Toy safety rules ask that a child can't reach the cells without a tool, and that the screw stays with the cover when it is opened. This part is that cover, on the underside of a toy's motor unit. Datum: its inner face, z 0, centred under the cells; z up into the unit.

- Opening in the housing: x −30.75 to 40.35 along the middle, each end slanting in by 0.8 mm toward the sides, 30.6 mm wide; housing's outer face at z −2.2 along the middle, 0.27 mm higher at the opening's sides, and curving up from x 36.6 to z −1.54 at x 40; its wall is 1.5 mm thick, and the lip at x −30.75 holds the door's tongue
- Battery tray, above: notch 12.6 mm wide and 2.2 mm high through its end wall, which lies at x −30.4 to −29; a Ø8 boss round the screw comes down to z 2.8, and the door is clamped against it
- Screw: M3 × 10 at x 35.2, head Ø5.6 × 2.4, shank waisted to 2.2 mm for 6 mm under the head; it threads into an insert from z 6.8 to 10.8
- Two 23 g cells rest on it; 850 mm drops
- 60,000 a year

One screw is enough if the other end hooks in, so a 12 mm wide tongue slips through the tray's notch first and the door swings shut. The plate is 1.85 mm thick and lies 0.35 mm below the housing's surface along the middle, and 0.08 mm below it at the long sides. At the screw's end the housing curves up, and the edge of a flat door would stand 0.3 mm proud and could catch. So that outer edge has a bevel 0.7 mm high and 2.5 mm long, which brings it 0.4 mm below the surface in the middle and about 0.15 mm below it at the corners. The bevel starts at x 37.5, because at the long sides a flat door would be proud from x 37.8 on. The door has about 0.25 mm of gap at each side.

The screw is kept by its own thread. Its hole in the door is tapped M3 through 2 mm of plastic. The screw is wound through once, and then the waist turns freely in the hole while the thread beyond can't fall back out. A recess 2.65 mm deep, and still 2.45 mm where the bevel crosses its rim, sinks the 2.4 mm head, and a boss up to z 2.8 makes room for both recess and thread.

It is injection moulded in ABS and fed through the tongue, so the gate's mark is hidden. The hole is drilled and tapped afterwards in a jig, which is simpler than an unscrewing core for one small thread.

CAD program (FreeCAD, mm):

```python
"""Battery door."""

import FreeCAD as App
import Part
from FreeCAD import Vector
from math import atan2, cos, pi, radians, sin, tan

WALL = 2
CORE_DRAFT = 0.6  # bores, bosses and ribs, degrees
SHUT_DRAFT = 3  # slant of the door's ends, which follow those of the housing's opening, degrees
TOWER_D = 8.2
UNIT_OUTLINE = [(0, -45), (92, -45), (101, 0), (96, 39), (68, 40), (60, 48), (32, 48), (25, 38.5), (0, 21)]
BAY_Y = -42.8
BAY_L = 58
BAY_W = 30.6
BAY_WALL = 1.4
DOOR_SCREW, DOOR_END, DOOR_TONGUE, DOOR_CUP = 35.2, 40, 12, 2.8
BEVEL_L, BEVEL_H = 2.5, 0.7  # of the outer edge at the screw's end, where the housing curves up
CAPTIVE_D = 3


def lean(height, angle=CORE_DRAFT):
    """How far a drafted face leans over that height."""
    return abs(height) * tan(radians(angle))


def section(points, depth):
    """A prism through points, which are x and z, reaching depth to each side of the XZ plane."""
    corners = [Vector(x, -depth, z) for x, z in points]
    return Part.Face(Part.makePolygon(corners + corners[:1])).extrude(Vector(0, 2 * depth, 0))


def pin(diameter, tip, root, angle=CORE_DRAFT):
    """A boss or core pin along Z at the screw: that diameter at height tip, growing by its draft toward height root."""
    small, large = diameter / 2, diameter / 2 + lean(root - tip, angle)
    radii = (small, large) if tip < root else (large, small)
    return Part.makeCone(*radii, abs(root - tip), Vector(DOOR_SCREW, 0, min(tip, root)))


UNIT_BOTTOM = UNIT_OUTLINE[0][1]
BAY_END = BAY_L / 2 + BAY_WALL
DOOR_T = BAY_Y - UNIT_BOTTOM - 0.35


def door_outline(z, inset=0, radius=0.8):
    """The door's outline at height z, with its sides moved in by inset."""
    half, slant = BAY_W / 2 - 0.25, lean(BAY_W / 2, SHUT_DRAFT)
    middle, reach = (DOOR_END - BAY_END) / 2, (DOOR_END + BAY_END) / 2
    turn = atan2(slant, half)

    # rounded corners, counterclockwise from the one at +x, +y
    center_x = reach - radius / cos(turn) - (half - radius) * tan(turn)
    center_y = half - radius
    r = radius - inset
    points = [(center_x + r * cos(t), center_y + r * sin(t)) for t in (turn, (turn + pi / 2) / 2, pi / 2)]
    corners = []
    for sx, sy in ((1, 1), (-1, 1), (-1, -1), (1, -1)):
        arc = [Vector(middle + sx * x, sy * y, z) for x, y in points]
        corners.append(arc if sx == sy else arc[::-1])
    a, b, c, d = corners

    right = Vector(middle + reach - inset / cos(turn), 0, z)
    left = Vector(middle - reach + inset / cos(turn), 0, z)
    curves = [
        Part.LineSegment(right, a[0]),
        Part.Arc(*a),
        Part.LineSegment(a[2], b[0]),
        Part.Arc(*b),
        Part.LineSegment(b[2], left),
        Part.LineSegment(left, c[0]),
        Part.Arc(*c),
        Part.LineSegment(c[2], d[0]),
        Part.Arc(*d),
        Part.LineSegment(d[2], right),
    ]
    return Part.Wire([curve.toShape() for curve in curves])


def make_battery_door():
    door = Part.makeLoft([door_outline(-DOOR_T, lean(DOOR_T)), door_outline(0)], True, True)
    bevel = [(DOOR_END - 2 * BEVEL_L, -DOOR_T - BEVEL_H), (DOOR_END + BEVEL_L, 2 * BEVEL_H - DOOR_T), (DOOR_END + BEVEL_L, -DOOR_T - BEVEL_H)]
    door = door.cut(section(bevel, BAY_W / 2))  # keeps the edge below the housing's surface
    tongue = [(-BAY_END - 2.6, 0), (-BAY_L / 2 + 2, 0), (-BAY_L / 2 + 0.5, 1.5), (-BAY_END - 1.4, 1.5), (-BAY_END - 2.6, 0.9)]
    door = door.fuse(section(tongue, DOOR_TONGUE / 2))
    door = door.fuse(pin(TOWER_D, DOOR_CUP, 0)).removeSplitter()
    door = door.cut(pin(2 * CAPTIVE_D, DOOR_CUP - WALL, -DOOR_T))
    door = door.cut(Part.makeCylinder(CAPTIVE_D / 2, DOOR_CUP, Vector(DOOR_SCREW, 0, 0)))  # tapped: the screw is wound through once, and then stays in the door
    return door.removeSplitter()


result = make_battery_door()
Part.show(result)
```
